Design the lift-off cover over the electrical bay of an indoor tow cart, 250 a year. Measure forward from the front edge of the tail hatch, and sideways from the centre line. The next cover starts at 417. The side walls' top edges carry the cover; their inner faces are at ±241 and their outer faces at ±245. A ledge from 371 to 417 supports the front edge, and M4 threads for flush screws lie at ±222, at 194 and 386. Nothing supports the back edge between the walls, and leads pass there 29 mm below the seat. Someone may put a foot on the middle of that edge, 800 N. The top must be no more than 3 mm above the seat.

A foot on the back edge decides the shape. Over 482 mm between the walls, 800 N gives 96 N m, far too much for a flat 3 mm edge. So I bend the edge down into a flange 28 mm deep overall. With a 60 mm strip of the top counted in, the section modulus is about 640 mm³ and the stress 150 MPa. The flange hangs 25 mm below the seat, 4 mm above the leads. Towards its ends it is only 17 mm deep overall.

The cover is one piece of laser-cut S235, 488 × 413 mm, with 2 mm seams at both ends. Two tabs, 45 mm long and bent down 1.5 mm inside the walls, locate it before the screws go in. The four M4 holes are countersunk so nothing stands proud, and each has a 4 mm hole 23 mm ahead of it and another 23 mm behind.

The model, in build123d:

```python
"""Middle cover. y runs forward from the cart's rear face, so the tail hatch's front edge lies at TAIL_Y; z = 0 is the seat."""

from build123d import *

WIDTH = 490
COVER_T = 3
FRAME_T = 4
HALF = WIDTH / 2
INNER = HALF - FRAME_T
TAIL_Y = 204
FRAME_GAP = 1.5  # between a loose panel and the welded frame
SEAM = 2
COVER_W = WIDTH - 2
BATTERY_COVER_Y = (621, 1003)
LUG_X = 222
COVER_LUG_Y = 398
MIDDLE_SCREWS = [(x, y) for x in (-LUG_X, LUG_X) for y in (COVER_LUG_Y, 590)]
MIDDLE_TAB_Y = (485, 530)
TAB_DEPTH = 22
SPARE_HOLE_D, SPARE_HOLE_PITCH = 4, 46  # one on each side of a cover screw
COVER_FLANGE, COVER_FLANGE_END, COVER_FLANGE_X = 28, 17, (170, 190, 233)  # overall depth in the middle and at the ends; distance from the centre line to the slope's start, the slope's end and the flange's end


def level(z):
    """Sketch plane x, y at a height; it looks up."""
    return Plane.XY.offset(z)


def along(x):
    """Sketch plane y, z; it looks to the right."""
    return Plane.YZ.offset(x)


def across(y):
    """Sketch plane x, z; it looks to the rear."""
    return Plane.XZ.offset(-y)


def outline(corners, radius=0):
    """A polygon with rounded corners; a third number is that corner's own radius."""
    with BuildSketch() as sketch:
        with BuildLine():
            Polyline([c[:2] for c in corners], close=True)
        make_face()
        radii = [c[2] if len(c) > 2 else radius for c in corners]
        for r in sorted(set(radii) - {0}):
            spots = [Vector(c[:2]) for c, own in zip(corners, radii) if own == r]
            fillet([v for v in sketch.vertices() if any((Vector(v) - s).length < 1e-4 for s in spots)], r)
    return sketch.sketch


def rect(u0, u1, v0, v1, radius=0):
    return outline([(u0, v0), (u1, v0), (u1, v1), (u0, v1)], radius)


def discs(spots, diameter):
    with BuildSketch() as sketch:
        with Locations(*spots):
            Circle(diameter / 2)
    return sketch.sketch


def folded(face, t):
    """Section of bent sheet: one face runs through the given corners, and the metal lies to its left."""
    spots = [Vector(p) for p in face]
    ways = [(b - a).normalized() for a, b in zip(spots, spots[1:])]
    lefts = [Vector(-w.Y, w.X) for w in ways]
    mitres = [lefts[0], *((a + b) / (1 + a.dot(b)) for a, b in zip(lefts, lefts[1:])), lefts[-1]]
    radii = [(0, 0), *((2 * t, t) if a.cross(b).Z > 0 else (t, 2 * t) for a, b in zip(ways, ways[1:])), (0, 0)]
    near = [(p.X, p.Y, r[0]) for p, r in zip(spots, radii)]
    far = [(p.X + m.X * t, p.Y + m.Y * t, r[1]) for p, m, r in zip(spots, mitres, radii)]
    return outline(near + far[::-1])


def pad(plane, shape, height, mode=Mode.ADD):
    """Extrudes a shape from a plane, along the way it looks."""
    with BuildSketch(plane) as sketch:
        add(shape)
    extrude(sketch.sketch, amount=height, dir=plane.z_dir, mode=mode)


def cut(plane, shape, depth):
    """Cuts a shape in behind a plane."""
    pad(plane, shape, -depth, Mode.SUBTRACT)


def holes(plane, spots, diameter, depth):
    cut(plane, discs(spots, diameter), depth)


def countersinks(plane, spots, size, depth):
    """Holes for ISO 10642 screws."""
    with Locations(*(plane.location * Pos(*spot) for spot in spots)):
        CounterSinkHole((size + 1) / 2, 1.12 * size, depth, counter_sink_angle=90)


def side_tabs(y0, y1):
    """Two tabs, bent down from a cover, that locate it between the walls."""
    x, t = INNER - FRAME_GAP, COVER_T
    for s in (-1, 1):
        cut(level(t), rect(s * (x - 3 * t), s * HALF, y0 - t, y1 + t, 1), t)
        section = [(s * x, t - TAB_DEPTH), (s * x, t), (s * (x - 4 * t), t)]
        pad(across(y1), folded(section[::s], t), y1 - y0)


def rear_flange(y):
    """A cover's rear edge has no ledge under it, and is bent down to carry a foot or a load from wall to wall."""
    (deep, shallow, end), t = COVER_FLANGE_X, COVER_T
    cut(level(t), rect(-end - t, end + t, y - 2 * t, y + 3 * t, 1), t)
    pad(along(-end), folded([(y + 4 * t, t), (y, t), (y, t - COVER_FLANGE)], t), 2 * end)
    for s in (-1, 1):
        low, high = t - COVER_FLANGE, t - COVER_FLANGE_END
        cut(across(y), outline([(s * deep, low), (s * shallow, high, 10), (s * end, high), (s * end, low)]), t)


def cover_screw_holes(spots):
    countersinks(level(COVER_T), spots, 4, COVER_T)
    holes(level(COVER_T), [(x, y + side * SPARE_HOLE_PITCH / 2) for x, y in spots for side in (-1, 1)], SPARE_HOLE_D, COVER_T)


with BuildPart() as part:
    pad(level(0), rect(-COVER_W / 2, COVER_W / 2, TAIL_Y + SEAM, BATTERY_COVER_Y[0] - SEAM, 3), COVER_T)
    rear_flange(TAIL_Y + SEAM)
    side_tabs(*MIDDLE_TAB_Y)
    cover_screw_holes(MIDDLE_SCREWS)

result = part.part
```
